When a robot vacuum cleaner touches furniture, this lever lets its bumper give way and signals it to a light gate. Measured from the lever's pivot, x outboard, y to the rear and z from mid-height, it turns on a fixed 4.6 mm post with 6.3 mm between collar and washer; the bumper's inner face is an arc of 156.4 mm radius about a point at x -21.5, y 136.5, reachable through a gap in the chassis from x 9.7 to 33.8, and moves back 4 mm. A compression spring, 6 mm outside and 5 mm inside, pushes forward at x 21.5, y -3.5 with 2.3 N, rising to 4 N; the gate's beam crosses at x 12, y 22.8 in a slot 5.4 mm wide along y, from z -3.7 down to -10, must be dark at rest and clear within 2 mm of bumper travel; 100,000 a year.

One moulding does three jobs here: it carries the spring, touches the bumper and works the gate. Acetal slides on both post and bumper without grease.

The nose is a 5.2 mm round at x 28.5, so it rolls and slides on the curved face without an edge. A 1.8 mm hole cores it. The spring sits on a flat pad with a tapered peg inside its coils. Both arms are 2.4 mm wide and 6 mm high. Bending is greatest at the spring, about 3.3 N x 7 mm = 23 N mm, or 4 MPa.

The flag hangs down into the slot, 2.4 mm wide across the beam, and leaves it after about 1.4 mm of bumper travel. It swings rearward as it goes, so it starts 0.9 mm ahead of the slot's middle and stays clear of both walls. The bore of 4.95 mm runs freely on the post.

The part in CadQuery (millimetres):

```python
"""Left bump lever. Its nose pushes the bumper forward."""

import math
import cadquery as cq

DRAFT = 0.6  # degrees, on the flag
POST_D = 4.6  # carries a washer and a small screw

BUMPER_IN = 156.4
LEVER_AT = (21.5, -136.5)
LEVER_Z = (27.5, 33.5)
LEVER_NOSE_X = 50
LEVER_NOSE_R = 2.6
LEVER_NOSE = (LEVER_NOSE_X, -math.sqrt((BUMPER_IN - LEVER_NOSE_R) ** 2 - LEVER_NOSE_X ** 2))
BUMP_SPRING_X = 43
BUMP_SPRING_Y = (-140, -117)
BUMP_SPRING_D = 6
BUMP_SPRING_WIRE = 0.5
GATE_AT = (33.5, -113.7)
GATE_Z = (17.5, 26.8)
FLAG_W = 2.4


def middle(pair):
    return sum(pair) / 2


def local(x, y):
    return x - LEVER_AT[0], y - LEVER_AT[1]


nose, seat, flag = local(*LEVER_NOSE), local(BUMP_SPRING_X, BUMP_SPRING_Y[0]), local(GATE_AT[0], GATE_AT[1] - 0.9)
half = (LEVER_Z[1] - LEVER_Z[0]) / 2


def bar(end, width):
    """A round-ended arm from the pivot to end."""
    return (
        cq.Workplane("XY")
        .center(end[0] / 2, end[1] / 2)
        .slot2D(math.hypot(*end) + width, width, math.degrees(math.atan2(end[1], end[0])))
        .extrude(half, both=True)
    )


lever = (
    cq.Workplane("XY")
    .circle((POST_D + 4.2) / 2)
    .extrude(half, both=True)
    .union(bar(nose, 2.4))
    .union(bar(flag, 2.4))
    .union(cq.Workplane("XY").center(*nose).circle(LEVER_NOSE_R).extrude(half, both=True))
    .union(cq.Workplane("XY").center(seat[0], seat[1] - 1.4).rect(7, 2.8).extrude(half, both=True))
)

# spring peg
peg_r = (BUMP_SPRING_D - 2 * BUMP_SPRING_WIRE - 1.4) / 2
peg = cq.Solid.makeCone(
    peg_r,
    peg_r - 3.5 * math.tan(math.radians(8)),
    3.5,
    cq.Vector(seat[0], seat[1] - 1, 0),
    cq.Vector(0, 1, 0),
)
lever = lever.union(cq.Workplane(obj=peg))

# flag, narrowing downward
lever = lever.union(
    cq.Workplane("YX", origin=(flag[0], flag[1], 0))
    .rect(1.4, FLAG_W)
    .extrude(middle(LEVER_Z) - GATE_Z[0] - 4, taper=DRAFT)
)

# pivot and nose holes
result = (
    lever.copyWorkplane(cq.Workplane("XY", origin=(0, 0, half)))
    .pushPoints([(0, 0)])
    .hole(POST_D + 0.35)
    .pushPoints([nose])
    .hole(1.8)
)
```
